Protect a drone's power distribution board (51.8 V, over 300 A at peak) from spray mist, condensation and vibration.

- Datum: the board's centre, underside at z = 0, parts on the +z side. Board 110 × 54 × 3 mm, corners R3.
- The deck it mounts to lies at z = −5. Standoffs 4.2 mm across and M3 screws with 5.5 mm heads at (±24, ±22).
- Four power sockets, 11 mm high, at (±44, ±13); their plugs enter from the board's short ends.
- Battery leads, 10 mm thick, rise at (±14, 0); smaller sockets, 11 × 6 mm, at (±10, −21).
- Capacitors, 10 mm across, at (±12, 19), may stand free at the top.
- Fuses, a surge diode and a pilot lamp are 3 mm high. The lamp must stay visible.
- 400 a year.

Clear silicone is cast round the wired board in a simple mould. It stays soft, so it does not strain the solder joints as the board heats, and the pilot lamp shows through.

The block is 114 × 58 mm at its base, a 2 mm rim round the board, and widens by 1° so that it leaves the mould. It reaches from z = −3.5 to 8. Below, that leaves 1.5 mm of air to the deck. Above, it covers the fuses, diode and lamp by 2 mm, while the power sockets stand 6 mm clear of it.

The sockets' ends stay open for their plugs. The silicone closes round the leads where they rise. At the four screws it leaves 4.4 mm holes for the standoffs and 6.5 mm wells for the heads, so the screws clamp the board itself and not soft rubber.

The part in build123d (millimetres):

```python
"""Board potting. Clear silicone cast round the wired board: only the sockets, the capacitors' tops and the screw seats stand free"""

import math
from build123d import *

UP, DOWN = (0, 0, 1), (0, 0, -1)
BOTH = (1, -1)


def rod(at, way, d, length, mode=Mode.ADD, end_d=None):
    """A round boss or hole from that place; with end_d it is tapered."""
    plane = Plane(Vector(at), z_dir=Vector(way))
    add(Solid.make_cone(d / 2, end_d / 2, length, plane) if end_d else Solid.make_cylinder(d / 2, length, plane), mode=mode)


DRAFT = 1
BOARD_SIZE = (110, 54)
BOARD_SCREWS = [(s * 24, y) for s in BOTH for y in (-22, 22)]
STANDOFF_D = 4.2
BOARD_T = 3
BOARD_R = 3
BATTERY_PAD_X = 14
BATTERY_LEAD_D = 10
AUXILIARY_SOCKETS = [(-10, -21), (10, -21)]
CAPACITORS, FUSES, SURGE_DIODE, PILOT_LAMP = [(-12, 19), (12, 19)], [(x, y + 7) for x, y in AUXILIARY_SOCKETS], (0, 11), [(0, 22.5), (0, 18)]
POWER_SOCKETS = [(s * 44, t * 13) for s in BOTH for t in BOTH]
POTTING_RIM, POTTING_Z = 2, (-3.5, BOARD_T + 5)


def potted_board():
    """The room that the board, its parts and the battery's leads take in the potting."""
    top = Plane.XY.offset(BOARD_T)
    with BuildPart() as room:
        with BuildSketch():
            RectangleRounded(*BOARD_SIZE, BOARD_R)
        extrude(amount=BOARD_T)
        with BuildSketch(top):
            for places, size in ((FUSES, (7, 3.2)), ([SURGE_DIODE], (9, 6.5)), (PILOT_LAMP, (2, 3.6))):
                with Locations(*places):
                    Rectangle(*size)
        extrude(amount=3)
        with BuildSketch(top):
            for places, size in (([(x + math.copysign(2, x), y) for x, y in POWER_SOCKETS], (26, 21.2)), (AUXILIARY_SOCKETS, (11, 6))):
                with Locations(*places):
                    Rectangle(*size)
            with Locations(*CAPACITORS, *((s * BATTERY_PAD_X, 0) for s in BOTH)):
                Circle(BATTERY_LEAD_D / 2 + 0.1)
        extrude(amount=POTTING_Z[1] - BOARD_T)
    return room.part


with BuildPart() as potting:
    with BuildSketch(Plane.XY.offset(POTTING_Z[0])):
        RectangleRounded(*(v + 2 * POTTING_RIM for v in BOARD_SIZE), BOARD_R + POTTING_RIM)
    extrude(amount=POTTING_Z[1] - POTTING_Z[0], taper=-DRAFT)
    add(potted_board(), mode=Mode.SUBTRACT)
    for x, y in BOARD_SCREWS:
        rod((x, y, 0), DOWN, STANDOFF_D + 0.2, -POTTING_Z[0], Mode.SUBTRACT)
        rod((x, y, BOARD_T), UP, 6.5, POTTING_Z[1] - BOARD_T, Mode.SUBTRACT)

result = potting.part
```
